- All the cooling air of a bench chiller, 170 m³/h, enters through this grille.
- Laboratory staff take it off to brush dust from the condenser behind it. Nothing else may have to come off; the condenser screens the live parts.
- Datum: cabinet's middle at bench level; x sideways, z up, in mm.
- Condenser fins: 150 wide, z 24.5 to 237, 7.5 mm behind the grille's rear face.
- Side walls' returns carry it; their edges at x ±61 bound the air's way. M4 threads at x ±68, z 28 and 228. The walls end at z 18.8.
- The control panel begins above it at z 250.8.
- No opening may admit a 12 mm test finger.
- Dusty room air; 1,000 a year.

The air has only the 122 mm between the returns to enter by, so the grille needs as much open area there as a finger guard allows.

- **Holes.** They are 9 mm square, which stops the 12 mm finger. At 11 mm pitch, 186 of them fill a field of 119 × 196 mm in front of the fins and open 151 cm². The air enters at 170/3600/0.0151 = 3.1 m/s.
- **Webs.** They are 2 mm wide, still more than the sheet's thickness. With 4 mm webs the same field would hold 123 holes; the air would need 4.7 m/s and about 2.3 times the pressure.
- **Sheet.** 1.2 mm DC01, punched and powder coated. It stays flat, since the returns support both long edges.
- **Removal.** Four screws of its own, in 5 mm holes, hold it. Its top edge at z 250 leaves 0.8 mm to the control panel, which stays in place.

The part in FreeCAD (millimetres):

```python
"""Intake grille. x and z are the cabinet's; y = 0 is the grille's rear face, on the returns, and y points out of the cabinet."""

import FreeCAD as App
import Part
from FreeCAD import Vector

BOTH = (-1, 1)
FOOT_H = 20
PANEL_W = 155
PANEL_SCREW_X = 68
VENT = 9
INTAKE_VENTS, INTAKE_PITCH, INTAKE_TOP, INTAKE_SCREW_Z = (11, 18, 131), 11, 250, (28, 228)
SHEET = 1.2
CLEAR = {3: 4, 4: 5}
SKIRT_Z = FOOT_H - SHEET


def vents(columns, rows, z, pitch):
    """A field of square holes; three are left out at each corner."""
    return [Part.makeBox(VENT, 4 * SHEET, VENT,
                         Vector((i - (columns - 1) / 2) * pitch - VENT / 2,
                                -2 * SHEET,
                                z + (j - (rows - 1) / 2) * pitch - VENT / 2))
            for i in range(columns) for j in range(rows)
            if (min(i, columns - 1 - i), min(j, rows - 1 - j)) not in ((0, 0), (0, 2), (2, 0))]


def end_panel(bottom, top, screw_heights):
    panel = Part.makeBox(PANEL_W, SHEET, top - bottom, Vector(-PANEL_W / 2, 0, bottom))
    screws = [Part.makeCylinder(CLEAR[4] / 2, 4 * SHEET, Vector(i * PANEL_SCREW_X, -2 * SHEET, z), Vector(0, 1, 0))
              for i in BOTH for z in screw_heights]
    return panel.cut(screws)


grille = end_panel(SKIRT_Z, INTAKE_TOP, INTAKE_SCREW_Z)
grille = grille.cut(vents(*INTAKE_VENTS, INTAKE_PITCH))

result = grille
Part.show(result)
```
